Two upright supports carry the tilting head of a ball launcher between them, each on an M6 stud that also clamps the head against a rubber washer with about 500 N. Taking the stud's axis as datum, the support is welded to the inner side of a 25 mm square rail whose top is 144 mm below and which runs from 21 mm in front to 129 mm behind. The head has a flat underside 15.5 mm above the axis, and the support must stop it at 15 and at 50 degrees, muzzle up. The head weighs about 1.35 kg and kicks back with up to 132 N, shared by both supports; 10,000 are needed a year for outdoor use.

I make the support a flat plate, so that one stroke of a die gives the outline and the 6.3 mm stud hole together, and the stops cost nothing. The top edge is two straight lines, at 15 and 50 degrees, each 15.5 mm from the hole's centre. The head's underside comes to lie on one or the other. A 30 mm radius joins them. Midway the underside clears it by 0.7 mm, and almost 7 mm of the 15 degree line stays straight. A 17.5 mm radius would leave only 0.1 mm midway, and with the clamp loose the stud can drop 0.15 mm in its hole, so the head would rub on the curve as it tilts and wear the coating there.

Mild steel of 2.5 mm is very stiff along the plate, where the recoil acts. Sideways it gives: taken as a strip 110 mm wide and 144 mm long, it needs about 30 N at the stud to close a 1 mm gap, so the clamp takes up welding errors easily.

The foot is 127 mm wide and overlaps the rail by 15 mm, which gives a long weld. The plate is powder coated with the frame.

The part in CadQuery (millimetres):

```python
"""Stand plate, drawn flat: x runs to the rear, y up from the floor, z through the thickness. The stud's axis lies at x = -54.2, y = 179.0.
In the values and comments below, y and z are the machine's axes, to the rear and up; those of PIVOT tilt with the head."""

import math
import cadquery as cq

FRAME_Z = 10  # the rail's underside above the floor
PLATE_T = 2.5
PLATE_Y = (-65, 62)
PLATE_FOOT_Z = FRAME_Z + 10
PLATE_R = 3
PLATE_PEAK_R = 30  # between the two top edges; midway the head's underside clears it by 0.7
NIP = (0, -58, 215)
ELEVATION = 22
ELEVATION_RANGE = (15, 50)
POD_H = 16.5
PIVOT = (17, -32)  # y, z
PIVOT_HOLE = 6.3
HEAD = cq.Location(cq.Vector(*NIP), cq.Vector(1, 0, 0), -ELEVATION)


def at(place, *point):
    return cq.Vector(*(place * cq.Location(cq.Vector(*point))).toTuple()[0])


def polar(radius, degrees):
    return radius * math.cos(math.radians(degrees)), radius * math.sin(math.radians(degrees))


def slope(degrees):
    return math.tan(math.radians(degrees))


def plate_corners():
    """The stand plate as (y, z, radius). The head's underside meets the two top edges at the ends of the elevation."""
    pivot, rise = at(HEAD, 0, *PIVOT), -PIVOT[1] - POD_H
    edge = lambda angle, y: pivot.z + rise / math.cos(math.radians(angle)) - (y - pivot.y) * slope(angle)
    (front, rear), (low, high) = PLATE_Y, ELEVATION_RANGE
    peak = pivot.y + polar(rise / math.cos(math.radians((high - low) / 2)), (low + high) / 2)[1]
    return [(front, PLATE_FOOT_Z, PLATE_R), (rear, PLATE_FOOT_Z, PLATE_R), (rear, edge(high, rear), 3 * PLATE_R), (peak, edge(low, peak), PLATE_PEAK_R), (front, edge(low, front), PLATE_R)]


def rounded_plate(corners, thickness):
    plate = cq.Workplane("XY").polyline([corner[:2] for corner in corners]).close().extrude(thickness)
    for x, y, radius in corners:
        plate = plate.edges(cq.selectors.NearestToPointSelector((x, y, thickness / 2))).fillet(radius)
    return plate


pivot = at(HEAD, 0, *PIVOT)
plate = (
    rounded_plate(plate_corners(), PLATE_T)
    .faces(">Z")
    .workplane(origin=(pivot.y, pivot.z, PLATE_T))
    .hole(PIVOT_HOLE)
)

result = plate
```
